We need the foot for a hand-wound motion stage. One stands under each end of its slider, and the same part must serve both ends. 400 a year.

Datum: centre of the foot, x pointing outward along the slider, y across.

- **Rail:** 15 mm wide, on y = +41 at one end of the stage and y = −41 at the other. M3 holes at x = −20 and +20. The outer one takes an M3 × 20 cap screw from below (head 5.5 × 3 mm), with a nut on top.
- **Bearing block:** at x = +20, centred 20.5 mm from the x axis on the side away from the rail. Two 5 mm holes, 42 mm apart. The outer one also takes an M3 × 20 from below; the inner one takes an M4 from above.
- **Set board:** M4 screws from below. They resist tipping, about 25 N in all.

Dry studio. Weight low down is welcome.

One part for both ends means turning it by half a turn, so every hole on one side of the x axis is repeated on the other. The rows lie at y = ±41 and 0. The bearing block's holes then sit 0.5 mm off, which their 5 mm diameter takes up.

I cut it by laser from 10 mm stainless 304 and finish the holes on the mill. The plate measures 60 × 100 mm and weighs 6 × 10 × 1 cm × 7.9 g/cm³ = 0.47 kg, which helps against tipping. The thickness also lets the M3 heads sink: the counterbores are 6 mm wide and 4 mm deep, so a 3 mm head stays 1 mm clear of the board.

Five M4 holes run through. One holds the bearing block, and the other four can be reached from the set. Corners have a 5 mm radius, edges a 0.3 mm chamfer.

CAD program (build123d, mm):

```python
"""Foot."""

from build123d import *

CLEAR = {2.5: 2.9, 3: 3.4, 4: 4.5, 5: 5.5}
EDGE = 0.3
FOOT_W, FOOT_D, FOOT_T, FOOT_R = 60, 100, 10, 5
FOOT_COLUMN, FOOT_ROW = 20, 41
FOOT_SINK_D = 4.8
FOOT_BORE_D, FOOT_BORE_DEPTH = 6, 4
FOOT_M4 = [(0, -FOOT_ROW), (0, 0), (0, FOOT_ROW), (-FOOT_COLUMN, 0), (FOOT_COLUMN, 0)]
FOOT_M3 = [(-FOOT_COLUMN, -FOOT_ROW), (-FOOT_COLUMN, FOOT_ROW)]
FOOT_BOLTS = [(FOOT_COLUMN, -FOOT_ROW), (FOOT_COLUMN, FOOT_ROW)]
FLIP = Rot(180, 0, 0)

with BuildPart() as foot:
    with BuildSketch():
        RectangleRounded(FOOT_W, FOOT_D, FOOT_R)
    extrude(amount=FOOT_T)
    chamfer(foot.edges().group_by(Axis.Z)[0] + foot.edges().group_by(Axis.Z)[-1], EDGE)
    with Locations(*[(x, y, FOOT_T) for x, y in FOOT_M4]):
        CounterSinkHole(2, FOOT_SINK_D / 2, counter_sink_angle=90)
    with Locations(*[(x, y, FOOT_T) for x, y in FOOT_M3]):
        CounterSinkHole(1.5, FOOT_SINK_D / 2, counter_sink_angle=90)
    with Locations(*[Pos(x, y, 0) * FLIP for x, y in FOOT_BOLTS]):
        CounterBoreHole(CLEAR[3] / 2, FOOT_BORE_D / 2, FOOT_BORE_DEPTH)

result = foot.part
```
